- The turning output of a hollow robot joint: it takes 6.3 N m from a thin gear cup to the robot's link, and 63 N sideways.
- Datum: its front face. Distances run rearward.
- Link: 15.8 mm spigot, 0.5 tall; ten M2 screws and ten 1.6 mm pins in turn on a 20 mm circle.
- Centre tube: 15.8 mm hub from 0.6 to 2.8, four M1.4 screws on 12 mm; behind it an 8 mm tube with an 8 × 0.6 O-ring.
- Gear cup: 16 mm boss seated at 5.4; six M2 screws on 12.2 mm, reaching 2.2 into the flange; two 2 mm dowels on that circle, 90° from a screw. The hub's screws lie 54° either side of each dowel.
- Bearing: 2 mm crossed rollers at 45° on 26.5 mm, centred at 4.8; outer lands 27 mm.
- Lip seal for a 23.5 mm shaft, from 1.7 to 3.1, fitted from the front; free lip 23.2 mm.
- 1,500 a year.

Link, tube, cup and bearing all meet here within about 6 mm, so one piece does it all: 100Cr6, turned, drilled and tapped soft. Then the raceway is hardened, and ground together with the seal's track and the cup's pilot.

- A 2.6 mm floor between the hub's seat and the cup's seat holds both sets of threads.
- The cup's boss is centred in a 16 mm pilot, 1 mm deep. Its dowel holes are 2.03 mm, for retaining compound.
- The inner V is cut in a 26 mm land, with a relief groove 0.5 mm wide at its root.
- The link's holes are blind and end at 4.1 mm, ahead of that groove at 4.55.
- The nose tapers to 22.9 mm, below the free lip, so the seal slides on without folding.
- The O-ring's 8.96 mm seat leaves 0.48 mm for the 0.6 mm cord, a squeeze of a fifth.

The model, in CadQuery:

```python
"""Output flange."""

import math
import cadquery as cq

CLOSE_BOND = 0.02
TIGHT = 0.01  # allowed for the dowels' oversize
SEAM = 0.12  # chamfer on the rear edges of the land and of the cup's pilot
EDGE = 0.2
M1_4 = dict(d=1.4, pitch=0.3, drill=1.1, clear=1.6, head=2.6, key=1.3)
M2 = dict(d=2.0, pitch=0.4, drill=1.6, clear=2.2, head=3.8, key=1.5)
DOWEL_D = 2
DOWELS = 2
DRILL_POINT = 118
FLANGE_D, OUTPUT_PCD, OUTPUT_HOLES, OUTPUT_ANGLE = 23.5, 20, 10, 27
PIN_HOLE_D, COUNTERSINK_D = 1.6, 2.3
NOSE_D, NOSE_L = 22.9, 0.5  # the cone that opens the seal's lip
OUTPUT_THREAD_L, OUTPUT_HOLE_L = 2.8, 3.6
HUB_D = 15.8
HUB_SUNK = 0.6
HUB_PCD, HUB_ANGLE, HUB_SPREAD = 12, -15.5, 36  # two pairs of screws, each HUB_SPREAD off the line at HUB_ANGLE
HUB_L = 2.2
TUBE_D = 8.0
TUBE_ROOM = 8.2
O_RING_CORD, O_RING_SQUEEZE, O_RING_SEAT_L = 0.6, 0.2, 0.8  # O-ring 8 x 0.6 behind the hub
ROLLER_D = 2.0
ROLLER_PCD = 26.5
RACE_Z = 4.8
RACE_GAP = 0.25
RACE_RELIEF_W, RACE_RELIEF_D = 0.5, 23.4
FLANGE_L, FLANGE_SHOULDER = 6.4, 3.3
DOWEL_ANGLE = 90
CUP_Z = 5.4
CUP_BOSS_D = 16
CUP_PCD = 12.2
CUP_SCREWS = 6
HUB_SEAT_Z = HUB_SUNK + HUB_L
VEE = ROLLER_D / math.sqrt(2)  # from the rollers' circle to the root of each V
VEE_MOUTH = VEE - RACE_GAP
INNER_LAND_D = ROLLER_PCD - 2 * RACE_GAP
RELIEF_MOUTH_D = ROLLER_PCD - 2 * VEE + RACE_RELIEF_W
HUB_SCREW_ANGLES = [HUB_ANGLE + side + way * HUB_SPREAD for side in (0, 180) for way in (-1, 1)]
BONDED_DOWEL_HOLE = DOWEL_D + TIGHT + CLOSE_BOND  # the compound fills the play that takes up the error of the holes' places


def turned(points):
    """The solid that a closed (radius, z) profile sweeps about the z axis."""
    return cq.Workplane("XZ").polyline(points).close().revolve(360, (0, 0, 0), (0, 1, 0))


def half_section(outside, inside):
    """The points of the half section of a turned piece, with its chamfers."""
    corners = outside + inside[::-1]
    points = []
    for i, (d, z, *size) in enumerate(corners):
        corner = cq.Vector(d / 2, z)
        if size:
            for near_d, near_z, *_ in (corners[i - 1], corners[(i + 1) % len(corners)]):
                along = (cq.Vector(near_d / 2, near_z) - corner).normalized()
                points.append(corner + along * size[0])
        else:
            points.append(corner)
    return [(p.x, p.y) for p in points]


def polar(diameter, angle):
    return diameter / 2 * math.cos(math.radians(angle)), diameter / 2 * math.sin(math.radians(angle))


def point_length(d):
    return d / 2 / math.tan(math.radians(DRILL_POINT / 2))


FLANGE_OUTSIDE = [(NOSE_D, 0), (FLANGE_D, NOSE_L), (FLANGE_D, FLANGE_SHOULDER), (INNER_LAND_D, FLANGE_SHOULDER), (INNER_LAND_D, FLANGE_L, SEAM)]
O_RING_SEAT_D, O_RING_SEAT_Z = TUBE_D + 2 * O_RING_CORD * (1 - O_RING_SQUEEZE), HUB_SEAT_Z + O_RING_SEAT_L
FLANGE_INSIDE = [(HUB_D, 0, EDGE), (HUB_D, HUB_SEAT_Z), (O_RING_SEAT_D, HUB_SEAT_Z, EDGE), (O_RING_SEAT_D, O_RING_SEAT_Z), (TUBE_ROOM, O_RING_SEAT_Z), (TUBE_ROOM, CUP_Z),
                 (CUP_BOSS_D, CUP_Z), (CUP_BOSS_D, FLANGE_L, SEAM)]
FLANGE_VEE = [(INNER_LAND_D, RACE_Z - VEE_MOUTH), (RELIEF_MOUTH_D, RACE_Z - RACE_RELIEF_W / 2), (RACE_RELIEF_D, RACE_Z - RACE_RELIEF_W / 2),
              (RACE_RELIEF_D, RACE_Z + RACE_RELIEF_W / 2), (RELIEF_MOUTH_D, RACE_Z + RACE_RELIEF_W / 2), (INNER_LAND_D, RACE_Z + VEE_MOUTH)]

# drilled holes along +z with their points; the output holes are countersunk and tapped to their major diameter
output_hole = turned([
    (0, 0),
    (COUNTERSINK_D / 2, 0),
    (M2["d"] / 2, (COUNTERSINK_D - M2["d"]) / 2),
    (M2["d"] / 2, OUTPUT_THREAD_L),
    (M2["drill"] / 2, OUTPUT_THREAD_L),
    (M2["drill"] / 2, OUTPUT_HOLE_L),
    (0, OUTPUT_HOLE_L + point_length(M2["drill"])),
]).val()
pin_hole = turned([
    (0, 0),
    (PIN_HOLE_D / 2, 0),
    (PIN_HOLE_D / 2, OUTPUT_HOLE_L),
    (0, OUTPUT_HOLE_L + point_length(PIN_HOLE_D)),
]).val()

output_holes = (
    cq.Workplane("XY")
    .polarArray(OUTPUT_PCD / 2, OUTPUT_ANGLE, 360, OUTPUT_HOLES)
    .eachpoint(lambda place: output_hole.moved(place))
)
pin_holes = (
    cq.Workplane("XY")
    .polarArray(OUTPUT_PCD / 2, OUTPUT_ANGLE + 180 / OUTPUT_HOLES, 360, OUTPUT_HOLES)
    .eachpoint(lambda place: pin_hole.moved(place))
)
hub_screws = (
    cq.Workplane("XY")
    .pushPoints([polar(HUB_PCD, angle) for angle in HUB_SCREW_ANGLES])
    .circle(M1_4["d"] / 2)
    .extrude(FLANGE_L)
)
cup_screws = (
    cq.Workplane("XY")
    .polarArray(CUP_PCD / 2, HUB_ANGLE, 360, CUP_SCREWS)
    .circle(M2["d"] / 2)
    .extrude(FLANGE_L)
)
dowels = (
    cq.Workplane("XY")
    .polarArray(CUP_PCD / 2, HUB_ANGLE + DOWEL_ANGLE, 360, DOWELS)
    .circle(BONDED_DOWEL_HOLE / 2)
    .extrude(FLANGE_L)
)

flange = (
    turned(half_section(FLANGE_OUTSIDE, FLANGE_INSIDE))
    .cut(turned(half_section(FLANGE_VEE, [])))  # inner raceway
    .cut(output_holes)
    .cut(pin_holes)
    .cut(hub_screws)
    .cut(cup_screws)
    .cut(dowels)
)

result = flange
```
